This piece closes a transformer's magnetic circuit across the top of three upright legs, once the coil is in place.

Take the middle of the centre leg's top face as datum. The centre leg is 31.75 mm wide and each outer leg 15.875 mm. The outer faces are 95.25 mm apart and the legs are 39 mm deep. Flux in the centre leg peaks at 1.39 T, at 50 Hz, and splits equally to both sides. The leg sheets are 0.5 mm thick, and their two windows each leave a slug of 15.875 x 47.625 mm, or 95.25 mm long when two sheets are cut face to face.

Plastic guides stand 20 mm from the centre on both long sides, and the piece is lowered between them. The joint must stay shut under 100 and 120 Hz magnetic pull. Heat from joining must stay away from the coil, which ends 30.7 mm from the centre. We build 30,000 a year.

Half the centre leg's flux runs to each side, so a height of 15.875 mm, half that leg's width, keeps the same 1.39 T. That is also the width of the window slug. Cut face to face, the slugs come out 95.25 mm long, so these sheets cost almost no extra steel.

They are the same 0.5 mm M400-50A, stacked 39 mm deep and welded across their edges. This leaves 0.5 mm to the guide on each side.

The joint is welded at the two outer ends only. There the weld is nearly 17 mm from the coil. A groove at the lower edge of each end, 0.3 mm deep, takes the upper half of the bead. The faces on the legs stay flat. Two 6 mm holes near the ends are left empty.

The part in build123d (millimetres):

```python
"""I stack."""

from build123d import *

CORE_W = 95.25
STACK = 39
LEG = CORE_W / 6
CORE_HOLE, CORE_HOLE_PITCH = 6, CORE_W - LEG
SEAM_W, SEAM_DEPTH = 7, 0.3  # weld grooves, notched into the sheets


def weld_seams():
    """The shallow grooves in which the welds cross the joint of E and I."""
    radius = SEAM_W**2 / (8 * SEAM_DEPTH) + SEAM_DEPTH / 2
    with BuildSketch() as seams:
        with PolarLocations(CORE_W / 2 + radius - SEAM_DEPTH, 2):
            Circle(radius)
    return seams.sketch


with BuildPart() as stack:
    with BuildSketch(Plane.YZ):
        Rectangle(CORE_W, LEG, align=(Align.CENTER, Align.MIN))
        with Locations((0, LEG / 2)), GridLocations(CORE_HOLE_PITCH, 0, 2, 1):
            Circle(CORE_HOLE / 2, mode=Mode.SUBTRACT)
        add(weld_seams(), mode=Mode.SUBTRACT)
    extrude(amount=STACK / 2, both=True)

result = stack.part
```
